Design the removable rear panel that keeps fingers and splashes out of a small gearbox on a food machine, 3,000 a year. It stands between two uprights whose inner faces are 162 mm apart; from its foot and its outer rear plane, M5 screws come through each upright at heights of 15.5 and 113.5 mm, and two more come up through a plate under the foot, 56 mm either side of the middle, all of them 13 mm in from the rear plane. A top cover's edge comes down in the rear plane to 122 mm, a gear turns within 3.75 mm of that plane, and the gearbox casting comes within 21.8 mm of it at one side.

The panel carries only knocks and its own screws, so 1 mm 304 sheet is enough. It is laser cut and folded, which needs no tooling of its own at this volume, and it leaves 2.75 mm to the gear.

Lips 20 mm deep fold forward along both sides and the foot. They stop short of the casting and give the screws a face square to their direction. The six 6 mm holes have 1 mm of play, and there is room around each for a square M5 weld nut on the inside, so nobody has to hold a nut in the closed gearbox.

The side lips start 4 mm above the foot, which keeps the folds from meeting in the corners. The top edge ends at 121.5 mm, 0.5 mm below the top cover's edge: the two close in one plane without fouling.

The panel is 161.5 mm wide over its side lips, held within 0.3 mm. At 162 mm it would fill the whole gap between the uprights, and one folded slightly over size would jam. The smaller width leaves 0.2 to 0.8 mm of play in all; the screws then draw the lips and uprights together.

The model, in FreeCAD:

```python
"""Back cover.

The origin is level with the foot's underside, midway between the uprights and 57 mm in front of the outer rear plane; +y points forward, into the gearbox.
"""

import FreeCAD as App
import Part
from FreeCAD import Vector

HALF = 80.75  # 0.25 short of each upright, so that a panel folded slightly over size still goes in
DEPTH = 114
COVER_H, COVER_T, COVER_LIP = 129, 1, 20
COVER_RETURN = 7
SCREW_X, SCREW_Y, SCREW_PITCH = 56, 44, 98
M5_CLEAR = 6


def bend_arc(start, end, centre):
    """The shorter arc from start to end about centre."""
    outward = (start + end - centre * 2).normalize()
    middle = centre + outward * (start - centre).Length
    return Part.Arc(start, middle, end).toShape()


def bent_section(points, centre):
    """A face of folded sheet: four points along its outside, then four back along its inside."""
    a, b, c, d, e, f, g, h = points
    return Part.Face(Part.Wire([
        Part.makeLine(a, b),
        bend_arc(b, c, centre),
        Part.makeLine(c, d),
        Part.makeLine(d, e),
        Part.makeLine(e, f),
        bend_arc(f, g, centre),
        Part.makeLine(g, h),
        Part.makeLine(h, a),
    ]))


def cover_panel(top):
    """A panel with screw lips at its sides and foot; its section goes on up to the height given."""
    t = COVER_T
    back, lip = -DEPTH / 2, COVER_LIP - DEPTH / 2
    bend = 2 * t  # outside bend radius; the inside one is t

    # side lips
    z = 4 * t
    side = bent_section(
        [
            Vector(HALF, lip, z),
            Vector(HALF, back + bend, z),
            Vector(HALF - bend, back, z),
            Vector(HALF - 2.5 * t, back, z),
            Vector(HALF - 2.5 * t, back + t, z),
            Vector(HALF - bend, back + t, z),
            Vector(HALF - t, back + bend, z),
            Vector(HALF - t, lip, z),
        ],
        Vector(HALF - bend, back + bend, z),
    ).extrude(Vector(0, 0, COVER_H - COVER_RETURN - 5 * t))

    # panel and foot lip
    x = -(HALF - 2 * t)
    panel = bent_section(
        [
            Vector(x, lip, 0),
            Vector(x, back + bend, 0),
            Vector(x, back, bend),
            Vector(x, back, top),
            Vector(x, back + t, top),
            Vector(x, back + t, bend),
            Vector(x, back + bend, t),
            Vector(x, lip, t),
        ],
        Vector(x, back + bend, bend),
    ).extrude(Vector(2 * (HALF - 2 * t), 0, 0))

    foot_holes = [
        Part.makeCylinder(M5_CLEAR / 2, t, Vector(x, -SCREW_Y, 0))
        for x in (-SCREW_X, SCREW_X)
    ]
    side_holes = [
        Part.makeCylinder(
            M5_CLEAR / 2, 2 * (HALF + t), Vector(-HALF - t, -SCREW_Y, z), Vector(1, 0, 0)
        )
        for z in (COVER_H / 2 - SCREW_PITCH / 2, COVER_H / 2 + SCREW_PITCH / 2)
    ]
    other_side = side.mirror(Vector(0, 0, 0), Vector(1, 0, 0))
    cover = panel.fuse(side).fuse(other_side)
    for hole in foot_holes + side_holes:
        cover = cover.cut(hole)
    return cover.removeSplitter()


result = cover_panel(COVER_H - COVER_RETURN - 0.5)
Part.show(result)
```
